- Drives the tilt of a robot's screen head and must hold it with the power off.
- Mates with a throated bronze wheel: module 1, 30 teeth, centres 21 mm apart, one wheel tooth per turn, right-handed.
- Datum: the wheel's axis height, z up, in mm.
- Runs in two flanged bushes: 10 bore with its upper face at z −22, and 5 bore with its lower face at z 16. These take the thrust.
- Motor shaft from below: 4 diameter with a flat, its end at z −32. The motor plate's top is at z −44.
- Load at the wheel: 2 N m running at 60°/s, 3.2 N m held at rest, 6.5 N m when someone forces the head.
- Greased, indoors; 3,000 a year.

Centres of 21 mm less the wheel's 15 mm pitch radius leave a worm of 12 mm pitch diameter. A single start then has a lead angle of atan(1/12) = 4.8°, which holds the head as long as friction stays above about 0.08. Greased steel on bronze is near 0.1 at rest, so vibration has to be tested.

It is turned in one piece from 42CrMo4. The thread is 22 mm long, with both ends chamfered to the root so that no feather edge is left.

Forcing the head gives 6.5/0.015 = 433 N of thrust. A 14 mm collar bears on the lower bush and a 9.4 mm shoulder on the upper one, both under 10 MPa.

The lower journal, just under 10 mm, is also the hub. It has a 4 mm blind bore, 12 mm deep, and an M3 set screw that bears on the motor shaft's flat.

The part in CadQuery (millimetres):

```python
"""Worm. Single start, right-handed; the lead angle of 4.8 degrees holds the head."""

from math import pi, radians, tan
import cadquery as cq

MODULE = 1
BACKLASH = 0.04
MOTOR_SHAFT_D = 4
WORM_PITCH_D = 12
WORM_THREAD_L = 22
WORM_LEAD = pi * MODULE
WORM_FOOT, WORM_TOP, WORM_SCREW_Z = -42, 22, -36
LOWER_BUSH, UPPER_BUSH = (10, 13, 16), (5, 8, 11)  # bore, body, flange
LOWER_BUSH_Z = -22
UPPER_BUSH_Z = 16


def slope(angle):
    return tan(radians(angle))


WORM_TIP_R, WORM_ROOT_R = WORM_PITCH_D / 2 + MODULE, WORM_PITCH_D / 2 - 1.25 * MODULE
WORM_ROOT_W = WORM_LEAD / 2 + BACKLASH - 2.5 * MODULE * slope(20)
WORM_NECK_R, WORM_BORE_L = 4.7, 12
WORM_RUN_OUT = WORM_THREAD_L / 2 + WORM_TIP_R - WORM_NECK_R  # both ends of the thread are chamfered to the root, and leave no feather edge
WORM_HUB_R, WORM_JOURNAL_R = LOWER_BUSH[0] / 2 - 0.02, UPPER_BUSH[0] / 2 - 0.02
WORM_OUTSIDE = [(WORM_JOURNAL_R - 0.4, WORM_TOP), (WORM_JOURNAL_R, WORM_TOP - 0.4), (WORM_JOURNAL_R, UPPER_BUSH_Z - 0.05), (WORM_NECK_R, UPPER_BUSH_Z - 0.05), (WORM_NECK_R, WORM_RUN_OUT),
                (WORM_TIP_R, WORM_THREAD_L / 2), (WORM_TIP_R, -WORM_THREAD_L / 2), (WORM_NECK_R, -WORM_RUN_OUT), (WORM_NECK_R, -18), (WORM_TIP_R, -18),
                (WORM_TIP_R, LOWER_BUSH_Z + 0.05), (WORM_HUB_R, LOWER_BUSH_Z + 0.05), (WORM_HUB_R, WORM_FOOT + 0.4), (WORM_HUB_R - 0.4, WORM_FOOT)]

outer, bore = WORM_TIP_R + 0.3, MOTOR_SHAFT_D / 2
mouth = WORM_ROOT_W / 2 + (outer - WORM_ROOT_R) * slope(20)
turn = (
    cq.Workplane("XZ")
    .polyline([(WORM_ROOT_R, -WORM_ROOT_W / 2), (outer, -mouth), (outer, mouth), (WORM_ROOT_R, WORM_ROOT_W / 2)])
    .close()
    .sweep(cq.Wire.makeHelix(WORM_LEAD, WORM_LEAD, WORM_PITCH_D / 2), isFrenet=True)
)
floor = WORM_FOOT + WORM_BORE_L
worm = (
    cq.Workplane("YZ")
    .polyline([(0, WORM_TOP), *WORM_OUTSIDE, (bore, WORM_FOOT), (bore, floor), (bore - 0.1, floor), (bore - 0.1, floor + 1), (0, floor + 1 + (bore - 0.1) * slope(31))])
    .close()
    .revolve(360, (0, 0, 0), (0, 1, 0))
)
for k in range(-5, 5):
    worm = worm.cut(turn.translate((0, 0, k * WORM_LEAD)))
worm = worm.cut(cq.Workplane("YZ", origin=(0, 0, WORM_SCREW_Z)).circle(3 / 2).extrude(10))

result = worm
```
